Design the sealed body of a 52 kg home battery module: open to the front, it carries three more modules (1,530 N) and sheds 145 W through its back without a fan, in hosed garages (IP66) at up to 40 °C. From the module's middle and rear plane, it holds two 448 x 165 mm cell rows at x -56.5, y ±83, a hot 111 x 254 mm converter at x 224.5, y 35, and a flat 604 x 374 mm lid at z 164. Modules repeat every 380 mm on 10 mm pins at x ±260, z 94; both sides take M6 handles (y 113, z 60 and 132) and wall brackets (y ±28, z 43), the right also a switch shaft (y 0, z 110), six cable sockets (y ±75, z 64, 96 and 128) and two M5 earth screws (y ±154, z 56), the left an M32 relief valve (y 0, z 131) and an M12 breather (y -75, z 96); 40,000 a year.

Heat, sealing and stacking load all pass through this body, so it is one die casting in aluminium A380, with no joint between room and heat sink. At 40,000 a year a die with four slides for the side walls pays.

The walls are 3.5 mm thick with 1° of draft. The back is 4 mm, and 5.5 mm behind the converter to spread its heat. The 28 fins stand upright so that warm air can rise, and give 0.43 m². In the converter's half their pitch is only 13.5 mm.

Five ribs above and below carry the stack: 1,530 N on five tips of 3.4 x 111 mm is 0.8 MPa. Their tips are milled, which sets the 380 mm pitch.

The milled rim has a 4 x 2.3 mm gasket groove, with the lid's 24 threads outside it. The sides' M4 to M6 threads are blind and end at least 2 mm short of the room. Upright ribs, 53 mm long, spread each handle's leverage over the wall. The outside is powder coated, but the two earth seats on the right are masked, as an earth lug needs bare metal under it.

The model, in FreeCAD:

```python
"""Housing."""

import math
import FreeCAD as App
import Part
from FreeCAD import Vector

WIDTH, HEIGHT, DEPTH = 700, 380, 170
SEAM, JOINT = 0.4, 1.5  # between panel and cover; between two modules, whose skins scatter by 0.7 and grow by 0.6 when 30 K warmer
CLEAR = {3: 3.4, 4: 4.5, 5: 5.5, 6: 6.6}  # clearance holes
FILM = 0.5
PANEL_X = 305 - SEAM / 2
SHEET = 1.21
PANEL_SCREWS = [(-156, 145), (156, 145)]  # y, z on each side
KNOB_Z = 110
CATCH_SCREWS = [(144, 38), (156, 38)]
FIN_H, FLOOR, RIM, WALL = 25, 29, 164, 3.5
ROOM_X, ROOM_Y, ROOM_R, TUB_DRAFT = 285, 170, 8, 1  # half sizes at the rim
FLANGE_X, FLANGE_Y, FLANGE_T = 302, 187, 6.5
FINS = [270 - 13.5 * k for k in range(20)] + [-270 + 36 * k for k in range(8)]  # close behind the converter
SPREADER_X, SPREADER = (FINS[12] + FINS[13]) / 2, 1.5  # from here on the back is thicker, and spreads the converter's heat
FIN_ROOT, FIN_L = 3.6, 316
CAST_DRAFT, CORE_DRAFT, CAST_R = 1.5, 3, 1
RIBS, RIB_ROOT, RIB_L, RIB_Z = [130 * k for k in range(-2, 3)], 4.6, 112, 94
TOP_PLATE_T = 2.28
FOOT = TOP_PLATE_T + JOINT / 2  # the lower ribs stand out so far and keep the skin off the floor; the upper ones lie as much deeper
RIB_TOP, RIB_FOOT = HEIGHT / 2 - FOOT, HEIGHT / 2 + FOOT  # their tips are milled, and set the modules' pitch
PIN_X = RIBS[-1]
PIN_D = 10
PIN_BOSS = (13, 18)
GROOVE_OUT = 5
GROOVE = (4, 2.3)
LID_PITCH, LID_SCREW_OUT = (81, 72), 11.5
LID_SCREWS = [*[(LID_PITCH[0] * (k + 0.5), s * (ROOM_Y + LID_SCREW_OUT)) for s in (-1, 1) for k in range(-4, 4)],
              *[(s * (ROOM_X + LID_SCREW_OUT), LID_PITCH[1] * (k + 0.5)) for s in (-1, 1) for k in range(-2, 2)]]
TAP_DEPTH, PITCHES = {4: 11, 5: 12, 6: 13}, {4: 0.7, 5: 0.8, 6: 1}
BOSS_FLOOR_X = 287  # the larger side bosses are hollow down to the wall
PAD_X, SEAT_X, LINK_X = 290, 300, 305
PORT_Y, PLUS_Z, MINUS_Z, DATA_Z = 75, 96, 128, 64
POWER_PORT, DATA_PORT = (16, 14), (20, 18)  # thread, nose
PORT_FLATS = 6
PORT_KEY = (2.5, 12, 3)
BREATHER, VALVE, VALVE_THREAD = (-PORT_Y, PLUS_Z), (0, 131), 32
HANDLE_Y, HANDLE_Z, HANDLE_PITCH = 113, 96, 72  # over the module's centre of mass, and so high that a plug comes off with R25 in its cable
HANDLE = (113, 24)
HANDLE_BOSS, HANDLE_RIB_Y = 13, (93, 146)  # the ribs run from above the sockets to below the earthing boss
LINK_Y = 154
LINK_Z = 88
EAR_SCREWS = [(-28, 43), (28, 43)]
EARTH_Z = 56
BEZEL_SCREWS = [(u, v) for u in (-33.5, 33.5) for v in (-21, 21)]
BEZEL_SEAT = 311
ISOLATOR_SCREWS = [(0, -16), (0, 16)]
ISOLATOR_NECK = 12
HANDLE_SCREWS = [(HANDLE_Y, HANDLE_Z + s * HANDLE_PITCH / 2) for s in (-1, 1)]
SIDE_BOSSES = [
    (1, [(-LINK_Y, EARTH_Z), (LINK_Y, EARTH_Z)], LINK_X, 5, 12),
    (1, [(v, KNOB_Z + u) for u, v in BEZEL_SCREWS], BEZEL_SEAT, 4, 9.2),
    *[(side, HANDLE_SCREWS, SEAT_X, 6, HANDLE_BOSS) for side in (-1, 1)],
    *[(side, [(-LINK_Y, LINK_Z), (LINK_Y, LINK_Z), *EAR_SCREWS], LINK_X, 6, 13) for side in (-1, 1)],
    *[(side, PANEL_SCREWS, PANEL_X - SHEET, 4, 9) for side in (-1, 1)],
    *[(side, [(s * y, z) for s in (-1, 1) for y, z in CATCH_SCREWS], LINK_X, 4, 9) for side in (-1, 1)],
]
PORTS = [(-1, [BREATHER], 12), (-1, [VALVE], VALVE_THREAD)]  # gland threads M12 and M32 x 1.5
SOCKETS = [(s * PORT_Y, z, port[0]) for s in (-1, 1) for z, port in ((PLUS_Z, POWER_PORT), (MINUS_Z, POWER_PORT), (DATA_Z, DATA_PORT))]
SOCKET_HOLES = [(1, [(y, z)], thread + 0.5) for y, z, thread in SOCKETS]  # gland holes M16 and M20
ISOLATOR_HOLES = [(1, [(0, KNOB_Z)], ISOLATOR_NECK + 0.5), (1, [(v, KNOB_Z) for u, v in ISOLATOR_SCREWS], CLEAR[4])]
PINS, PIN_HOLE, PIN_MOUTH, BOARD_TAP_DEPTH = [(RIB_Z, -PIN_X), (RIB_Z, PIN_X)], (PIN_D + 0.4, 18), 14, 9.2  # z, x
CELLS = 8
CELL = (50, 160, 115.5)
PAD_T = 2
PITCH = CELL[0] + PAD_T
CELLS_L = CELLS * PITCH - PAD_T
STACK_X, STACK_Y = -56.5, 83
STRAP_PLAY = 1
END = (14, CELL[1] + 2 * (FILM + STRAP_PLAY), 90)
END_Z = 46
END_X = CELLS_L / 2 + PAD_T + END[0] / 2
BOLT_Y = 66
STACK_BOLTS = [(STACK_X + a * END_X, b * STACK_Y + c * BOLT_Y) for b in (1, -1) for a in (-1, 1) for c in (-1, 1)]
CONVERTER_AT = (224.5, 35)
FET = (16, 21, 5)
FET_GAP = 1.3
BRIDGE_X = CONVERTER_AT[0]
BRIDGES_Y = (-50, 70)
CLAMP_PITCH = 100
THERMAL_PAD, PAD_SQUEEZE, PEDESTAL = (84, 32, 0.8), 0.1, FLOOR + 1
FET_Z = PEDESTAL + THERMAL_PAD[2] - PAD_SQUEEZE
CONVERTER_Z = FET_Z + FET[2] + FET_GAP
CONVERTER_SCREWS = [(BRIDGE_X + s * CLAMP_PITCH / 2, y) for y in BRIDGES_Y for s in (-1, 1)]
SPACERS = [(x, y) for y in (-84, 153) for x in (177, 255)]
CUP_SCREWS = [(176.5, -102), (271, -159.5)]


def tan(angle):
    return math.tan(math.radians(angle))


def xy(u, v, w):
    return Vector(u, v, w)


def yz(u, v, w):
    return Vector(w, u, v)


def zx(u, v, w):
    return Vector(v, w, u)


def discs(d, z, height, at, plane=xy, angle=0):
    """Cylinders that start at z over a plane and go upward or (negative) downward, or cones that narrow by the draft angle."""
    axis, length = plane(0, 0, math.copysign(1, height)), abs(height)
    if angle:
        return [Part.makeCone(d / 2, d / 2 - length * tan(angle), length, plane(u, v, z), axis) for u, v in at]
    return [Part.makeCylinder(d / 2, length, plane(u, v, z), axis) for u, v in at]


def rects(w, h, r, u=0, v=0):
    """The corner arcs (u, v, radius, from, to) of a rounded rectangle."""
    a, b = w / 2 - r, h / 2 - r
    return [(u + a, v - b, r, -90, 0), (u + a, v + b, r, 0, 90), (u - a, v + b, r, 90, 180), (u - a, v - b, r, 180, 270)]


def slots(length, width, u=0, v=0, angle=0):
    """The end arcs of a slot."""
    r = width / 2
    a, b = (length / 2 - r) * math.cos(math.radians(angle)), (length / 2 - r) * math.sin(math.radians(angle))
    return [(u + a, v + b, r, angle - 90, angle + 90), (u - a, v - b, r, angle + 90, angle + 270)]


def boss_rib(length, boss, u, v, shift=0):
    """The arcs of a rib along u that is blended into a round boss, which stands off the rib's middle by a shift."""
    r, blend = RIB_ROOT / 2, 2 * CAST_R
    a, c = length / 2 - r, u + shift
    b = r + blend
    d = math.sqrt((boss / 2 + blend) ** 2 - b ** 2)
    g = math.degrees(math.atan2(b, d))
    return [
        (u + a, v, r, -90, 90),
        (c + d, v + b, blend, 270, 180 + g),
        (c, v, boss / 2, g, 180 - g),
        (c - d, v + b, blend, -g, -90),
        (u - a, v, r, 90, 270),
        (c - d, v - b, blend, 90, g),
        (c, v, boss / 2, 180 + g, 360 - g),
        (c + d, v - b, blend, 180 - g, 90),
    ]


def outline(arcs, z=0, plane=xy, inset=0):
    """A closed wire along arcs (u, v, radius, from, to), with straight lines between them."""
    paths = []
    for u, v, r, start, end in arcs:
        r -= math.copysign(inset, end - start)
        angles = [math.radians(a) for a in (start, (start + end) / 2, end)]
        paths.append([plane(u + r * math.cos(a), v + r * math.sin(a), z) for a in angles])
    edges = []
    for path, following in zip(paths, paths[1:] + paths[:1]):
        edges.append(Part.Arc(*path).toShape())
        if (following[0] - path[2]).Length > 1e-6:
            edges.append(Part.LineSegment(path[2], following[0]).toShape())
    return Part.Wire(edges)


def drafted(arcs, z, height, angle, plane=xy):
    """Extrudes an outline, upward or (negative) downward, narrowing by the draft angle."""
    return Part.makeLoft([outline(arcs, z, plane), outline(arcs, z + height, plane, abs(height) * tan(angle))], True, True)


def roots(part, point):
    """The edges where bosses and ribs stand on the face nearest to a point."""
    vertex = Part.Vertex(*point)
    face = min(sorted(part.Faces, key=lambda f: f.Area)[-14:], key=lambda f: f.distToShape(vertex)[0])
    return [edge for wire in face.Wires if not wire.isSame(face.OuterWire) for edge in wire.Edges]


def lean(z):
    """How far the housing's walls stand inside their place at the rim."""
    return (RIM - z) * tan(TUB_DRAFT)


def tub_outline(z, out=0):
    out -= lean(z)
    return rects(2 * (ROOM_X + out), 2 * (ROOM_Y + out), ROOM_R + out)


def tub_room(top):
    room = drafted(tub_outline(top), top, FLOOR - top, TUB_DRAFT)
    return room.makeFillet(2, [e for e in room.Edges if e.BoundBox.ZMax < FLOOR + 1])


def stacking_ribs(boss):
    """Five ribs, the outer ones blended into the bosses of the locating pins."""
    return [boss_rib(RIB_L, boss, RIB_Z, x) if (RIB_Z, x) in PINS else slots(RIB_L, RIB_ROOT, RIB_Z, x) for x in RIBS]


def handle_seats(side, root_x):
    """A handle's two bosses, each blended into an upright rib. The handle bears on the ribs' crests, and their sloping ends spread the grip's leverage over the wall."""
    (low, high), crest = HANDLE_RIB_Y, HANDLE[1] / 2
    flank = [(ROOM_X, low - CAST_R), (PAD_X, low - CAST_R), (SEAT_X, HANDLE_Y - crest), (SEAT_X, HANDLE_Y + crest), (PAD_X, high + CAST_R), (ROOM_X, high + CAST_R)]
    flank = Part.Face(Part.makePolygon([Vector(side * x, y, 0) for x, y in flank + flank[:1]])).extrude(Vector(0, 0, DEPTH))
    middle = (low + high) / 2
    seats = []
    for y, z in HANDLE_SCREWS:
        rib = boss_rib(high - low, HANDLE_BOSS, middle, z, y - middle)
        seats += drafted(rib, side * root_x, side * (SEAT_X - root_x), CAST_DRAFT, yz).common(flank).Solids
    return seats


def housing_body():
    """Die-cast tub before machining: the core forms the room, the cavity the fins, and four slides the walls"""
    root_x, root_y = ROOM_X + 0.5, ROOM_Y + 0.5  # within the walls
    back, ramp = FIN_H - SPREADER, 2 * CAST_R
    body = drafted(tub_outline(RIM, WALL), RIM, back - 1 - RIM, TUB_DRAFT)
    below = [(-WIDTH, 0), (WIDTH, 0), (WIDTH, back), (SPREADER_X + ramp, back), (SPREADER_X - ramp, FIN_H), (-WIDTH, FIN_H), (-WIDTH, 0)]
    below = Part.Face(Part.makePolygon([Vector(x, -HEIGHT, z) for x, z in below])).extrude(Vector(0, 2 * HEIGHT, 0))
    below = below.makeFillet(6, [e for e in below.Edges if abs(e.CenterOfMass.y) < 1 and abs(e.CenterOfMass.x - SPREADER_X) < ramp + 1])
    body = body.cut(below)
    body = body.makeFillet(4, [e for e in body.Edges if e.CenterOfMass.z < FIN_H + 0.1
                               and (abs(e.CenterOfMass.y) > 1 or abs(e.CenterOfMass.x) > ROOM_X)])
    # Lid flange, thicker toward the wall
    edge = outline(rects(2 * FLANGE_X, 2 * FLANGE_Y, ROOM_R), RIM - FLANGE_T)
    flange = Part.Face(edge).extrude(Vector(0, 0, FLANGE_T))
    under = RIM - FLANGE_T - 0.8
    slope = Part.makeLoft([edge, outline(tub_outline(under, WALL / 2), under)], True, True)
    body = body.multiFuse([flange, slope]).removeSplitter()
    body = body.makeFillet(2 * CAST_R, [e for e in body.Edges if under <= e.CenterOfMass.z <= under + 0.2])
    # Cooling fins
    features = [drafted(slots(FIN_L, FIN_ROOT, x, 0, 90), FIN_H, -FIN_H, CAST_DRAFT) for x in FINS]
    # Stacking ribs: the lower ones are the feet, and stand on the upper ones of the module below
    for side, tip, boss in zip((1, -1), (RIB_TOP, RIB_FOOT), PIN_BOSS):
        features += [drafted(rib, side * root_y, side * (tip - root_y), CAST_DRAFT, zx) for rib in stacking_ribs(boss)]
    # Bosses and pads on the side walls
    for side, at, seat, thread, root in SIDE_BOSSES:
        if at == HANDLE_SCREWS:
            features += handle_seats(side, root_x)
        else:
            features += discs(root, side * root_x, side * (seat - root_x), at, yz, CAST_DRAFT)
    for side, at, thread in PORTS:
        features += discs(thread + 10, side * root_x, side * (PAD_X - root_x), at, yz, CORE_DRAFT)
    for y, z, thread in SOCKETS:
        pad = rects(thread + 14, thread + 10, 6, y - math.copysign(2, y), z)
        features.append(drafted(pad, root_x, PAD_X - root_x, CORE_DRAFT, yz))
    features.append(drafted(slots(46, 22, 0, KNOB_Z), root_x, PAD_X - root_x, CORE_DRAFT, yz))
    body = body.multiFuse(features).removeSplitter()
    walls = [(0, 0, FIN_H), (ROOM_X - 8, 0, back)] + [(s * PAD_X, 0, DEPTH / 2) for s in (-1, 1)] + [(0, s * FLANGE_Y, DEPTH / 2) for s in (-1, 1)]
    body = body.makeFillet(CAST_R, [e for point in walls for e in roots(body, point)])
    # A rib beside each socket sets the way that its plug points
    keys = []
    for y, z, thread in SOCKETS:
        aside = (thread + PORT_FLATS + PORT_KEY[0]) / 2 + 0.1
        key = rects(*PORT_KEY[:2], CAST_R, y - math.copysign(aside, y), z)
        keys.append(drafted(key, PAD_X, PORT_KEY[2], CORE_DRAFT, yz))
    body = body.multiFuse(keys).removeSplitter()
    # The room, with seats for stacks, converter, magnetics and transistors
    body = body.cut(tub_room(RIM))
    seats = discs(13.4, FLOOR, END_Z - FLOOR, STACK_BOLTS, angle=CORE_DRAFT)
    seats += discs(9.6, FLOOR, CONVERTER_Z - FLOOR, CONVERTER_SCREWS + SPACERS + CUP_SCREWS, angle=CORE_DRAFT + 1)
    seats += [drafted(rects(THERMAL_PAD[0] + 1, THERMAL_PAD[1] + 1, 2, BRIDGE_X, y), FLOOR, PEDESTAL - FLOOR, 10) for y in BRIDGES_Y]
    body = body.multiFuse(seats).removeSplitter()
    return body.makeFillet(CAST_R, roots(body, (0, 0, FLOOR)))


def boss_depth(seat, thread):
    return seat - BOSS_FLOOR_X if thread > 4 else TAP_DEPTH[thread]


def seal_ring(width, height):
    outer, inner = [
        Part.Face(outline(rects(2 * (ROOM_X + out), 2 * (ROOM_Y + out), ROOM_R + out), RIM - height)).extrude(Vector(0, 0, height))
        for out in (GROOVE_OUT + width / 2, GROOVE_OUT - width / 2)
    ]
    return outer.cut(inner)


cuts = seal_ring(*GROOVE).Solids
cuts += discs(4, RIM, -FLANGE_T - 1, LID_SCREWS)
cuts += discs(6, END_Z, -TAP_DEPTH[6], STACK_BOLTS)
cuts += discs(4, CONVERTER_Z, -BOARD_TAP_DEPTH, CONVERTER_SCREWS + SPACERS + CUP_SCREWS)
for side, at, seat, thread, root in SIDE_BOSSES:
    cuts += discs(thread, side * seat, -side * TAP_DEPTH[thread], at, yz)
    if boss_depth(seat, thread) > TAP_DEPTH[thread]:
        cuts += discs(thread - PITCHES[thread], side * seat, -side * boss_depth(seat, thread), at, yz)
for side, at, d in PORTS + SOCKET_HOLES + ISOLATOR_HOLES:
    cuts += discs(d, side * PAD_X, -side * 9, at, yz)
cuts += discs(6, RIB_TOP, -TAP_DEPTH[6], PINS, zx)
cuts += discs(PIN_HOLE[0], -RIB_FOOT, PIN_HOLE[1], PINS, zx)
cuts += discs(PIN_MOUTH, -RIB_FOOT, PIN_MOUTH / 4, PINS, zx, 45)

result = housing_body().cut(cuts)
Part.show(result)
```
